A glass code disc with 3,000 lines, 33 mm across with a 14.3 mm bore and 0.8 mm thick, has to ride on the tail of a motor shaft at up to 5,000 rpm and 95 °C, and this piece carries it. With the shaft's shoulder as datum, the seat is 7.99 mm in diameter and 12 mm long, with a flat 0.5 mm deep and 4 mm long centred at 9 mm; the disc's near face must lie at 2.0 mm; and a fixed circuit board with a 16 mm hole spans 4.8 to 6.4 mm. The disc is centred by its track under a camera before it is fixed, the hub must be removable for service, and 30,000 a year are needed.

The disc's place along the shaft matters most, so the hub stops on the shaft's shoulder and a flange exactly 2 mm thick puts the glass at its height. Bore and disc seat are turned in one chucking, which keeps the disc square to the axis.

Free-cutting steel is chosen because it machines quickly and grows with heat nearly as glass does; aluminium would strain the bond more. It is blackened.

The flange is 19 mm wide, a ring of glue face outside the disc's bore. The body is 14 mm, so the disc has 0.3 mm of play to be shifted true under the camera, and the board's hole clears it by 1 mm. Two M3 set screws sit 9 mm from the shoulder, beyond the board. One finds the flat and fixes the angle; the other, 90° round, takes up the remaining play. The bore's inner end has a 0.3 mm chamfer so that the hub seats fully.

The part in CadQuery (millimetres):

```python
"""Encoder hub."""

from math import cos, radians, sin
import cadquery as cq

LEAD_IN = 0.4
HUB_SEAT_D = 8
HUB_D, HUB_L, HUB_FLANGE_D, HUB_FLANGE_T, SET_SCREW_Z, SET_SCREW_ANGLES = 14, 12, 19, 2, 9, (90, 0)


def polar(r, angle):
    return r * cos(radians(angle)), r * sin(radians(angle))


bore, r, rim = HUB_SEAT_D / 2, HUB_D / 2, HUB_FLANGE_D / 2
hub = (
    cq.Workplane("XZ")
    .polyline([(bore + 0.3, 0), (rim, 0), (rim, HUB_FLANGE_T), (r, HUB_FLANGE_T), (r, HUB_L - LEAD_IN), (r - LEAD_IN, HUB_L), (bore, HUB_L), (bore, 0.3)])
    .close()
    .revolve(360, (0, 0, 0), (0, 1, 0))
)
for angle in SET_SCREW_ANGLES:
    plane = cq.Plane(origin=(0, 0, SET_SCREW_Z), xDir=(0, 0, 1), normal=(*polar(1, angle), 0))
    hub = hub.cut(cq.Workplane(plane).circle(3 / 2).extrude(HUB_D))

result = hub
```
